- Left half of the weather cover over a water nozzle and the actuator above it; it travels 20 mm forward with the nozzle's sleeve.
- Datum: jet axis; x forward from the tilt axis, y left, z up. The right half meets it at y = 0.
- Sleeve: 88 mm tube with a side flat at y 43; two M5 threads there at x 133 and 202. A pin head, 13 mm across, stands 4 mm off the flat at x 177.
- The right half takes 4.8 mm tapping screws at x 178, z 103 and x 54, z 88.
- Actuator: up to 19 mm from the middle plane, top at z 116.
- At the back: a fixed 65 mm pipe on the axis, a fixed post at x 45 up to z 69, and a 12 mm conduit at z 113, to be gripped.
- A rubber ring, 97.6 mm across, fills the mouth to x 228.
- Sun, stones, spray; 1,000 a year.

This is a large, curved, visible cover for years of sun, so it is moulded in ASA with a 3 mm wall. Pipe hole, post notch and conduit hole all open onto the middle plane. The mould then needs no slides, and the half can be fitted around pipe and conduit already in place.

The barrel is 94.4 mm outside, leaving 0.2 mm over the sleeve, and flares to 104 mm around the rubber ring. The hood reaches 35 mm from the middle plane and up to z 135, which clears the actuator and gives the conduit room to bend. The pipe hole is 69 mm; the conduit hole is 0.4 mm undersize, so the halves grip.

A raised strip, out to y 53, gives room for the pin head. In it, two cups bring 3.5 mm floors down onto the sleeve's flat, so the M5 screws clamp solid plastic and do not bend the wall. Two deeper cups take the screws into the right half.

The model, in CadQuery:

```python
"""Left shroud."""

import math
import cadquery as cq

DRAFT = 1.5
CLEAR = {3: 3.4, 4: 4.5, 5: 5.5, 6: 6.6, 8: 9}  # clearance holes
MOUTH = 228
SLEEVE_SIDE = 43
GUIDE_X = 177
SHROUD_WALL, SHROUD_D, SHROUD_X0, FLARE_D, FLARE_X = 3, 94.4, 70, 104, (203, 212)
HOOD_W, HOOD_TOP, HOOD_FRONT, HOOD_NOSE, HOOD_EDGE, HOOD_CREASE = 35, 135, 195, 20, 12, 6
HOOD_BACK = ((78, 5), (37, 90), (58, 140))  # x and z of its rear outline
HOOD_BACK_R = 25
SHROUD_HOLE_D, NOTCH_W, NOTCH_Z, CONDUIT_D, CONDUIT_Z = 69, 20, 73, 12, 113
NOTCH_DRAFT = 1.2  # over the notch's width: 3.4 degrees, as core and cavity shut on each other along its top
STRIP_X, STRIP_W, STRIP_Y, STRIP_BOSS_D, STRIP_DRAFT = (133, 202), 25, 53, 32, 8
CUP_D, CUP_HOLE_D, CUP_FLOOR = 18, 13.5, 3.5
HOOD_SCREWS, HOOD_SCREW_SEAT = ((178, 103), (54, 88)), 25
HOOD_BOSS_D = 9.4
SLOPE = math.tan(math.radians(DRAFT))


def near_side(body):
    """What lies on the -y side of the parting."""
    return body.intersect(cq.Workplane(origin=(0, -50, 0)).box(600, 100, 600))


def strip_pad(inset):
    low, high = SLEEVE_SIDE - 3, STRIP_Y - inset
    width, radius = STRIP_W - 2 * inset, 0.8 if inset else 2
    pad = (
        cq.Workplane("XZ", origin=(sum(STRIP_X) / 2, -low, 0))
        .slot2D(STRIP_X[1] - STRIP_X[0] + width, width)
        .extrude(high - low, taper=STRIP_DRAFT)
        .faces("<Y").edges().fillet(radius)
    )
    boss = pin_along_y(GUIDE_X, 0, -low, -high, STRIP_BOSS_D - 2 * inset, STRIP_DRAFT)
    return pad.union(cq.Workplane(obj=boss).faces("<Y").edges().fillet(radius))


def hood_side(inset):
    """The hood as seen from the side, narrowing away from the parting."""
    points = [(HOOD_FRONT, HOOD_BACK[0][1]), (HOOD_FRONT, HOOD_BACK[2][1]), *HOOD_BACK[::-1]]
    outline = cq.Wire.makePolygon([cq.Vector(x, 2, z) for x, z in points], close=True)
    outline = outline.fillet2D(HOOD_BACK_R, [min(outline.Vertices(), key=lambda v: v.X)])
    if inset:
        outline = outline.offset2D(-inset, "intersection")[0]
    depth = HOOD_W + 4
    narrow = outline.offset2D(-depth * SLOPE, "intersection")[0].translate(cq.Vector(0, -depth, 0))
    return cq.Workplane(obj=cq.Solid.makeLoft([outline, narrow], True))


def shroud_body(inset):
    """The solid outside of the half, or with an inset the room in it."""
    wide, top, r, flare = HOOD_W - inset, HOOD_TOP - HOOD_W, SHROUD_D / 2 - inset, FLARE_D / 2 - inset
    hood = (
        cq.Workplane("YZ")
        .moveTo(-wide, top)
        .lineTo(-wide, 10)
        .lineTo(wide, 10)
        .lineTo(wide, top)
        .threePointArc((0, top + wide), (-wide, top))
        .close()
        .extrude(MOUTH)
        .intersect(hood_side(inset))
    )
    for front, radius in ((False, HOOD_EDGE), (True, HOOD_NOSE)):
        hood = (
            hood.faces("<Y or %CYLINDER")
            .edges()
            .filter(lambda e: abs(e.tangentAt(0.5).x) < 0.99 and (e.positionAt(0.5).x > MOUTH / 2) == front)
            .fillet(radius - inset)
        )

    x0, x1 = SHROUD_X0 + inset, MOUTH + 2 * inset
    points = [(x0 - 0.02 * r, 0), (x1, 0), (x1, flare), (FLARE_X[1], flare), (FLARE_X[0], r), (x0, r)]
    barrel = cq.Wire.makePolygon([cq.Vector(x, y, 0) for x, y in points], close=True)
    barrel = barrel.fillet2D(6 - inset, [v for v in barrel.Vertices() if v.Y > 1 and v.X < MOUTH - 1])
    body = cq.Workplane().add(barrel).toPending().revolve(360, (0, 0, 0), (1, 0, 0))
    body = near_side(body.union(hood).union(strip_pad(inset)))

    if not inset:
        def in_crease(edge):
            p = edge.positionAt(0.5)
            on_barrel = abs(math.hypot(p.y, p.z) - r) < 0.05 and p.y < -0.1
            return on_barrel and p.z > r / 2 and SHROUD_X0 + 6 < p.x < HOOD_FRONT + 1

        body = body.edges().filter(in_crease).fillet(HOOD_CREASE)
        # draft at the mouth
        body = body.cut(
            cq.Workplane()
            .polyline([(MOUTH + SLOPE / 2, 1), (MOUTH + 10, 1), (MOUTH + 10, -60), (MOUTH - 30 * SLOPE, -60)])
            .close()
            .extrude(60, both=True)
        )
    return body


def shroud_openings():
    """Open to the parting: the hole round the pipe, the notch for the post, the conduit's hole."""
    pipe = cq.Workplane("YZ", origin=(SHROUD_X0 - 10, 0, 0)).circle(SHROUD_HOLE_D / 2).extrude(25)
    back = HOOD_BACK[1][0] - 10
    length = SHROUD_X0 + 24 - HOOD_BACK[1][0]
    notch = (
        cq.Workplane("YZ", origin=(back, 0, 0))
        .polyline([(0, 0), (0, NOTCH_Z), (-NOTCH_W, NOTCH_Z - NOTCH_DRAFT), (-NOTCH_W, 1)])
        .close()
        .extrude(length)
        .edges("|X").edges("<Y").edges(">Z").fillet(4)
    )
    conduit = (
        cq.Workplane("YZ", origin=(back, 0, CONDUIT_Z))
        .circle(CONDUIT_D / 2 - 0.2)  # the halves grip the conduit
        .extrude(length)
    )
    return near_side(pipe.union(notch).union(conduit))


def pin_along_y(x, z, y0, y1, d, draft=DRAFT):
    """d across at y0, and narrowing toward y1."""
    length = abs(y1 - y0)
    return cq.Solid.makeCone(
        d / 2,
        d / 2 - length * math.tan(math.radians(draft)),
        length,
        cq.Vector(x, y0, z),
        cq.Vector(0, y1 - y0, 0),
    )


def shroud_features():
    """Bosses inside; holes formed from outside; holes formed from inside."""
    floor = -SLEEVE_SIDE - CUP_FLOOR
    bosses, outer, inner = [], [], []
    for x in STRIP_X:
        bosses.append(pin_along_y(x, 0, 1.5 - STRIP_Y, -SLEEVE_SIDE, CUP_D))
        outer.append(pin_along_y(x, 0, -STRIP_Y - 1, floor, CUP_HOLE_D + 0.4))
        outer.append(pin_along_y(x, 0, floor, -SLEEVE_SIDE, CLEAR[5] + 0.2))
    for x, z in HOOD_SCREWS:
        bosses.append(pin_along_y(x, z, -HOOD_W, 0, HOOD_BOSS_D + 1.2, 1))
        bosses.append(pin_along_y(x, z, -HOOD_W, SHROUD_WALL - HOOD_SCREW_SEAT, CUP_D + 0.6))
        outer.append(pin_along_y(x, z, -HOOD_W - 1, -HOOD_SCREW_SEAT, CUP_HOLE_D + 0.4))
        inner.append(pin_along_y(x, z, 0, -HOOD_SCREW_SEAT, CLEAR[5] + 0.3, 0.5))
    return bosses, outer, inner


def shroud_half():
    bosses, outer, inner = shroud_features()
    room = shroud_body(SHROUD_WALL).union(shroud_openings())
    for boss in bosses:
        room = room.cut(boss)
    half = shroud_body(0).cut(room)
    for hole in outer + inner:
        half = half.cut(hole)
    return half


result = shroud_half().mirror("XZ")
```
